Seal wanted, 50,000 a year, for the place where a round 6.5 mm power lead passes through the front wall of a plastic cap.

The wall is 2 mm thick. Measure from its outer face inward, and up from the cap's foot. The lead's axis is 4.4 mm up. The opening is an arch round it, 8.6 mm wide, with straight sides that spread by 4° down to the foot, where it is open. A flat soft gasket closes it from below.

Inside, a rib crosses the cap from 4.2 mm inward, with an arch of its own for the lead, 5.7 mm wide, and the roof is 10.2 mm up. The depths hold at the foot: for the mould's draft the wall leans inward by 1.5° going up, and the rib's face leans toward it by 0.5°. The cap is lowered over lead and seal together, so the seal must find its place by itself and can't be pushed out or in afterwards. Another part takes the pull on the lead. Expect water jets, oil splash and 95 °C.

Water can pass along the lead or round the arch, so the bush is oversize at both: its 6.2 mm bore stretches over the 6.5 mm lead, and its neck is 8.8 mm wide in the 8.6 mm arch. Nitrile rubber suits the oil splash, though 95 °C is near its limit for long service.

The neck has the arch's shape, with the same 4° sides and a flat foot on the gasket. The spreading sides let the cap slide down over it and wedge it tight. Its front face stays 0.8 mm behind the wall's outer face at the foot, and 0.57 mm at the arch's top.

Behind the wall the bush widens into a collar of 10.4 mm, 1.8 mm thick. It lies between wall and rib, which have 2.2 mm between them at the foot and 1.87 mm at the collar's top, so it fits and can't leave either way. Its top is 9.6 mm up, just under the roof.

Neck, collar and bore all run along the lead, so the mould opens that way and needs no slide.

The part in CadQuery (millimetres):

```python
"""Power lead bush: a neck in the arch, and a collar behind the wall.

x = 0 is the wall's outer face at the foot, and inward is -x; z = 0 is the cap's foot."""

import math
import cadquery as cq

SHUT_OFF = 4
WALL = 2
POWER_LEAD_D = 6.5
LEAD_GRIP = 0.3
CAP_L = 33
ARCH_W, LEAD_HIGH = 8.6, 4.4
COLLAR_W, COLLAR_T = 12, 2  # the collar is made 1.6 narrower and 0.2 thinner than these


def tan(degrees):
    return math.tan(math.radians(degrees))


def arch(width, x):
    """The lead's arch, across the cap at x; it opens a little toward the foot."""
    flare = LEAD_HIGH * tan(SHUT_OFF)
    return (
        cq.Workplane("YZ", origin=(x, 0, 0))
        .moveTo(-width / 2 - flare, 0)
        .lineTo(width / 2 + flare, 0)
        .lineTo(width / 2, LEAD_HIGH)
        .threePointArc((0, LEAD_HIGH + width / 2), (-width / 2, LEAD_HIGH))
        .close()
    )


neck = arch(ARCH_W + 0.2, -WALL - 0.2).extrude(WALL - 0.6)
collar = arch(COLLAR_W - 1.6, -WALL - 0.2).extrude(0.2 - COLLAR_T)
lead = (
    cq.Workplane("YZ", origin=(0, 0, LEAD_HIGH))
    .circle((POWER_LEAD_D - LEAD_GRIP) / 2)
    .extrude(-CAP_L)
)

result = neck.union(collar).cut(lead)
```
